- Closes a printer's cabinet from below, against fingers and dust.
- Datum: x from the middle, y from the front face.
- It lies under a tube frame, between panels whose inner faces are at x ±654, y 1 and y 1279.
- M4 threads in the frame: x ±634 at y 200, 640 and 1080; x ±300 at y 21 and 1259.
- Four feet pass through at (±420, 77) and (±578, 990). Their lock nuts, 24 mm across flats, lie at the cover's level.
- An electrical tray, x 350 to 610, y 303 to 1147, must come out with the machine on its feet. It slides 200 mm toward the middle, then drops.
- Screws driven from below hold the tray at x 380 and 590, y 318 and 1132, and a power supply at x 435 and 585, y 775 and 825.
- A hatch plate, 860 x 910 mm, centred at (35, 725), closes the way out.
- Earth connection at (480, 1200).
- 200 a year.

The cover carries only itself and the hatch, so I make it a flat sheet of 1 mm 5052 aluminium. It weighs about 2.6 kg, where steel would weigh 7.5. It stays bright, so the earth screw finds bare metal. At 1307 x 1277 mm it leaves 0.5 mm to each panel, and it has to come from sheet 1500 mm wide.

The opening is 820 x 870 mm. The tray is 844 mm long, and after sliding 200 mm it lies between x 150 and 410, inside the opening's edge at 445. The hatch overlaps by 20 mm all round and screws to eight M4 clinch nuts, because 1 mm of aluminium won't hold a thread.

Four of the screws lie outside the opening, at x 585 and 590. Each gets a 10 mm hole for the key. The feet have 44 mm holes, which leave 8 mm round the corners of the lock nuts. The laser makes every feature in one pass, and the edges are deburred by hand.

The part in CadQuery (millimetres):

```python
"""Bottom cover."""

import cadquery as cq

WIDTH, DEPTH = 1310, 1280
SHEET = 1
SIDE_X, REAR_Y = WIDTH / 2 - SHEET, DEPTH - SHEET
TUBE = 40
POST_X, POST_YS = SIDE_X - TUBE / 2, (SHEET + TUBE / 2, REAR_Y - TUBE / 2)
CROSS_YS = (318, 1132)
BOTTOM_XS, BOTTOM_YS = (-300, 300), (200, 640, 1080)
HATCH, HATCH_AT, HATCH_LAP = (820, 870), (35, 725), 20
LUG = 72
FRONT_FOOT_X = 420
REAR_FOOT_Y = 990
FEET = [(s * x, y) for s in (-1, 1) for x, y in ((FRONT_FOOT_X, SHEET + TUBE + LUG / 2), (SIDE_X - TUBE - LUG / 2, REAR_FOOT_Y))]
TRAY_SCREW_XS = (380, 590)
SUPPLY_AT = (510, 800)
BOTTOM_EARTH_AT = (480, 1200)
SUPPLY_HOLES = (150, 50)
CLEAR = {2.5: 2.9, 3: 3.4, 4: 4.5, 5: 5.5, 10: 11}
CLINCH = {3: (4.2, 6.3, 1.5), 4: (5.4, 7.9, 2)}  # hole, body, height


def grid(across, along):
    return [(u * across / 2, v * along / 2) for u in (-1, 1) for v in (-1, 1)]


BOTTOM_SCREWS = [(s * POST_X, y) for s in (-1, 1) for y in BOTTOM_YS] + [(x, y) for x in BOTTOM_XS for y in POST_YS]
HATCH_SCREWS = [(HATCH_AT[0] + u * (HATCH[0] + HATCH_LAP) / 2, HATCH_AT[1] + v * (HATCH[1] + HATCH_LAP) / 2) for u in (-1, 0, 1) for v in (-1, 0, 1) if u or v]
TRAY_SCREWS = [(x, y) for x in TRAY_SCREW_XS for y in CROSS_YS]
SUPPLY_SCREWS = [(SUPPLY_AT[0] + x, SUPPLY_AT[1] + y) for x, y in grid(*SUPPLY_HOLES)]

hatch = (
    cq.Workplane("XY")
    .box(*HATCH, 3 * SHEET)
    .edges("|Z")
    .fillet(10)
    .translate((*HATCH_AT, -SHEET / 2))
)

result = (
    cq.Workplane("XY")
    .box(2 * SIDE_X - 1, REAR_Y - SHEET - 1, SHEET)
    .translate((0, DEPTH / 2, -SHEET / 2))
    .pushPoints([*BOTTOM_SCREWS, BOTTOM_EARTH_AT])
    .hole(CLEAR[4])
    .pushPoints(FEET)
    .hole(44)
    .cut(hatch)
    .pushPoints(HATCH_SCREWS)
    .hole(CLINCH[4][0])
    .pushPoints([(x, y) for x, y in TRAY_SCREWS + SUPPLY_SCREWS if x > HATCH_AT[0] + HATCH[0] / 2])
    .hole(10)  # for the key
)
```
